- Holds two folding blades on a drone's motor at up to 4,500 rpm.
- Datum: top face of the rotor's cap, on the motor's axis.
- Cap: four M3 screws on an 11.5 mm radius, at 45 degrees to x. A shaft head, 15.96 mm across, stands 3 mm proud.
- Blades pivot at x = ±36. Each root is 10 mm thick, rounded to 12 mm radius, with flat flanks 24 mm apart that run 13 mm out from the pivot, and an 8.06 mm bore. Two 0.5 mm washers and a spring in a 0.8 mm gap complete each stack.
- A tie plate lies over the blades, underside at z = 19.8. It has 2 mm deep seats, 8.05 mm wide at x = ±36 and 7 mm at ±20, with M4 and M3 screws.
- Each blade pulls outward with 2.8 kN and lifts with 75 N.
- Blades must stop 95 degrees either side of straight.
- Outdoors, wet with chemicals. 1,500 a year.

The pull sets the material. A free-standing 8 mm pin loaded 5.5 mm above its root would see 2,800 x 5.5 / 50 = about 310 MPa at every run-up. I choose 7075-T6 and let each pin reach 2 mm into the tie plate, which supports its top. A sharp corner between pin and pad would multiply the stress there two or three times and invite a fatigue crack and a lost blade, so a 0.5 mm fillet eases each pin's root. It rises no higher than the washer under the blade, so the blade clears it. At its foot it is 9 mm across, and I ask the washer's designer for a 9.2 mm bore in the one under each blade.

I mill the hub and its pins from one block, so no pin can work loose. The blade stack is 11.8 mm high, so the pads under it are 8 mm thick. The middle is cut down to 4 mm, where the M3 heads sit, with a 16 mm hole that centres on the shaft head.

Two posts, from 16.5 to 23.2 mm out and 18 mm wide, stop the folded blades with their corners. They end 0.3 mm below the plate. A 6 mm boss on each rises level with the pins, so the plate bears at one height only. Pins and bosses are tapped 8.5 mm deep.

CAD program (CadQuery, mm):

```python
"""Propeller hub."""

import math
import cadquery as cq

PITCH = {3: 0.5, 4: 0.7, 5: 0.8}
CLEAR = {3: 3.4, 4: 4.5, 5: 5.5}
BLEND = 4.2
SHAFT_HEAD = 16
HUB_SCREW_R, HUB_DISC, HUB_FOOT, HUB_PAD = 11.5, 34, 4, 8
HUB_HALF = 11
BLADE_X = 36
SPIGOT_D = 8
SPIGOT_IN = 2
SPIGOT_TAP = 8.5
SPIGOT_ROOT = 0.5  # fillet at each pin's root, no higher than the washer round it
ROOT_R = 12
ROOT_T = 10
BLADE_WASHER_T = 0.5
WAVE_GAP = 0.8
HUB_H = HUB_PAD + ROOT_T + 2 * BLADE_WASHER_T + WAVE_GAP
BLADE_FOLD = 95
HUB_POST_X, HUB_POST_HALF, HUB_POST_SCREW = 16.5, 9, 20
HUB_BOSS = 6
HUB_RELIEF = 0.3
HUB_POST_END = BLADE_X - (ROOT_R - HUB_POST_HALF * math.cos(math.radians(BLADE_FOLD))) / math.sin(math.radians(BLADE_FOLD))
LOW = (True, True, False)


def tapped(size, depth, points, z):
    """The room of a blind thread, drilled three pitches deeper."""
    top = cq.Workplane("XY", origin=(0, 0, z)).pushPoints(points)
    thread = top.circle(size / 2).extrude(-depth)
    drill = top.circle((size - PITCH[size]) / 2).extrude(-(depth + 3 * PITCH[size]))
    return thread.union(drill)


pivots, posts = [(x, 0) for x in (-BLADE_X, BLADE_X)], [(x, 0) for x in (-HUB_POST_SCREW, HUB_POST_SCREW)]

hub = (
    cq.Workplane("XY")
    .slot2D(2 * BLADE_X + 2 * HUB_HALF, 2 * HUB_HALF)
    .extrude(HUB_PAD)
    .union(cq.Workplane("XY").circle(HUB_DISC / 2).extrude(HUB_PAD))
    .edges("|Z")
    .filter(lambda e: abs(e.Center().x) < HUB_DISC / 2)
    .fillet(BLEND)
)
hub = hub.cut(
    cq.Workplane("XY", origin=(0, 0, HUB_FOOT)).box(2 * HUB_POST_X, 2 * HUB_DISC, HUB_H, centered=LOW)
)

pad = cq.Workplane("XY", origin=(0, 0, HUB_PAD))
hub = hub.union(
    pad.pushPoints([(x * (HUB_POST_X + HUB_POST_END) / 2, 0) for x in (-1, 1)])
    .box(HUB_POST_END - HUB_POST_X, 2 * HUB_POST_HALF, HUB_H - HUB_RELIEF - HUB_PAD, centered=LOW)
)
for points, d in ((pivots, SPIGOT_D), (posts, HUB_BOSS)):
    hub = hub.union(pad.pushPoints(points).circle(d / 2).extrude(HUB_H + SPIGOT_IN - HUB_PAD))
hub = (
    hub.edges("%CIRCLE")
    .filter(lambda e: abs(e.radius() - SPIGOT_D / 2) < 1e-4 and abs(e.Center().z - HUB_PAD) < 1e-4)
    .fillet(SPIGOT_ROOT)
)

hub = hub.cut(cq.Workplane("XY").circle(SHAFT_HEAD / 2).extrude(HUB_FOOT))
hub = hub.cut(
    cq.Workplane("XY").polarArray(HUB_SCREW_R, 45, 360, 4).circle(CLEAR[3] / 2).extrude(HUB_FOOT)
)
hub = hub.cut(tapped(4, SPIGOT_TAP, pivots, HUB_H + SPIGOT_IN))
hub = hub.cut(tapped(3, SPIGOT_TAP, posts, HUB_H + SPIGOT_IN))

result = hub
```
